The middle section of a 40 mm servo motor holds the wound core and joins two end castings 37.5 mm apart. Measured rearward from its front face, the core is 36.94 mm across and runs from 6.8 to 34.2 mm. The front casting enters with a spigot 34.98 mm across and 2.5 long, the rear one with 36.98 by 2.5, both sealed by O-rings. On a 46 mm circle, two M3 tie screws pass through at 135° and 315°, measured from one flat side. At 45° and 225°, M4 screws with 7 mm heads must be reached from behind. The core reacts 0.76 N m and gives off 26 W. The room is 45 mm square, the body must meet IP65, and 20,000 are needed a year.

The section is the same from end to end and has little metal to spare, so I extrude it in 6063-T6, saw it and bore it in one chucking. A casting would need draft that these walls cannot give.

The outside is 40 mm square. Two corners are relieved to a 3.6 mm radius about the M4 axes, which clears the heads by 0.1 mm. That leaves 0.9 mm of wall over the 37 mm bore there, and 1.5 mm at the flats.

The front bore is 35 mm, so a shoulder at 6.8 mm stops the core. The core has 0.06 mm on the diameter for adhesive. Lead-ins of 0.3 mm let the O-rings enter.

The tie holes are 3.4 mm. With 1 kN in each screw, friction at the end faces holds about 2000 x 0.15 x 0.019 = 5.7 N m, well above 0.76. Paint covers the outside only; bores and ends are masked.

The model, in CadQuery:

```python
"""Stator frame.

The front face is z = 0 and z points forward, so depths behind that face are negative.
X_FRAME and X_STACK count from the motor's mounting face, 7 mm ahead of it.
"""

import math
import cadquery as cq

SIDE = 40
CORNER_R = 2
HOLE_CIRCLE_R = 23  # mounting holes and tie screws
MOUNT_ANGLES = (45, 225)
TIE_ANGLES = (135, 315)
RELIEF_R = 3.6  # the corners are relieved round the screws
RELIEF_EDGE_R = 2
RELIEF_AT = HOLE_CIRCLE_R / math.sqrt(2) - RELIEF_R
FLANGE_T = 7
FRAME_L = 37.5
X_FRAME = -FLANGE_T
LEAD_IN = 0.3
M3_CLEAR = 3.4
FRONT_SPIGOT_D = 35
FRAME_BORE = 37
X_STACK = -13.8


def polar(radius, degrees):
    return radius * math.cos(math.radians(degrees)), radius * math.sin(math.radians(degrees))


def ring_of(radius, angles):
    return [polar(radius, a) for a in angles]


half, wall = SIDE / 2, RELIEF_AT


def at_relief_mouth(edge):
    """Whether an upright edge is where a relief meets a side of the body."""
    centre = edge.Center()
    return abs(math.hypot(centre.x, centre.y) - math.hypot(half, wall)) < 0.01


# The square body, with a relief in the corners at the mounting holes
frame = (
    cq.Workplane("XY")
    .rect(SIDE, SIDE)
    .extrude(-FRAME_L)
    .edges("|Z")
    .edges("<(1, -1, 0) or >(1, -1, 0)")
    .fillet(CORNER_R)
)
reliefs = (
    cq.Workplane("XY")
    .pushPoints(ring_of(half * math.sqrt(2), MOUNT_ANGLES))
    .rect(2 * (half - wall), 2 * (half - wall))
    .extrude(-FRAME_L)
)
frame = frame.cut(reliefs)
frame = frame.edges("|Z").filter(at_relief_mouth).fillet(RELIEF_EDGE_R)
frame = (
    frame.edges("|Z")
    .edges(cq.selectors.BoxSelector((-wall - 1, -wall - 1, -FRAME_L), (wall + 1, wall + 1, 0)))
    .fillet(RELIEF_R)
)

# Half a section (radius, z), revolved about z
front, rear, shoulder = FRONT_SPIGOT_D / 2, FRAME_BORE / 2, X_STACK - X_FRAME
bore = (
    cq.Workplane("XZ")
    .polyline([(0, -FRAME_L), (rear + LEAD_IN, -FRAME_L), (rear, LEAD_IN - FRAME_L), (rear, shoulder), (front, shoulder),
               (front, -LEAD_IN), (front + LEAD_IN, 0), (0, 0)])
    .close()
    .revolve(360, (0, 0, 0), (0, 1, 0))
)
tie_holes = (
    cq.Workplane("XY")
    .pushPoints(ring_of(HOLE_CIRCLE_R, TIE_ANGLES))
    .circle(M3_CLEAR / 2)
    .extrude(-FRAME_L)
)

result = frame.cut(bore).cut(tie_holes)
```
